An air cylinder closes a pair of gripper jaws under water. This crosspiece passes the rod's pull to one link on each side.

- Rod: 10 mm, plain up to 28 mm from the cylinder's shoulder when drawn in, then 22 mm of M10 x 1.25. A thin nut, 5 mm high, follows the crosspiece.
- The cylinder's nose ends 22 mm from the shoulder and must not be touched.
- Links: 9.5 mm thick, 10 mm wide, round-ended, with 4.1 mm bores. They turn in the rod's middle plane, on axes 15 mm to each side and 30 mm from the shoulder when drawn in.
- They swing from square to the rod to 71 degrees forward.
- Loads: 226 N along the rod; up to 260 N in each link, on the widest object, where the links stand 26 degrees from square.
- Two are needed a year, for fresh water.

The link axes lie only 2 mm beyond the start of the thread, so a plain tapped block would sit too far out. A counterbore, 10.5 mm wide and 4 mm deep, swallows the end of the plain rod. The block's rear face then stands 24 mm from the shoulder, 2 mm clear of the nose, and 8 mm of thread remain in its 12 mm length.

Each end is a fork with a 10 mm gap, so a link is held on both sides and its pin is not bent as a cantilever. The gap is open to front and rear for the swing. The prongs are 10 mm thick, with 4 mm holes for pressed spring pins. At a hole two sections of 8 x 10 mm carry 260 N, under 2 MPa.

I mill the block from 6061 bar, 40 mm wide and 30 mm high, and anodise it black. The 2.6 mm radii in the forks suit the cutter and still clear the links' ends.

The model, in CadQuery:

```python
"""Wide rod block.

Its rear face lies on z = 0, 24 mm from the cylinder's shoulder when the rod is drawn in; z runs forward along the rod's axis.
"""

import cadquery as cq

PULL_ROD = 10
LAYER = 10
BLOCK_L = 12
BLOCK_H = 3 * LAYER
BLOCK_PIN = 15
FORK_R = 2.6  # inside corners of the forks
BLOCK_BORE, BLOCK_SUNK = 10.5, 4  # a counterbore in the rear face takes the plain rod behind its thread
SIDES = (1, -1)

# the gaps of the forks reach in to x = -8 and x = 8
forks = (
    cq.Workplane("XY")
    .pushPoints([(side * 20, 0) for side in SIDES])
    .box(24, LAYER, BLOCK_L, centered=(True, True, False))
    .edges("|Z")
    .fillet(FORK_R)
)

block = (
    cq.Workplane("XY")
    .box(40, BLOCK_H, BLOCK_L, centered=(True, True, False))
    .edges("|Z")
    .fillet(1)
    .cut(forks)
    .copyWorkplane(cq.Workplane("XY").transformed(rotate=(180, 0, 0)))
    .cboreHole(PULL_ROD, BLOCK_BORE, BLOCK_SUNK)
    .copyWorkplane(cq.Workplane("XZ", origin=(0, -BLOCK_H / 2, BLOCK_L / 2)))
    .pushPoints([(side * BLOCK_PIN, 0) for side in SIDES])
    .hole(4)
)

result = block
```
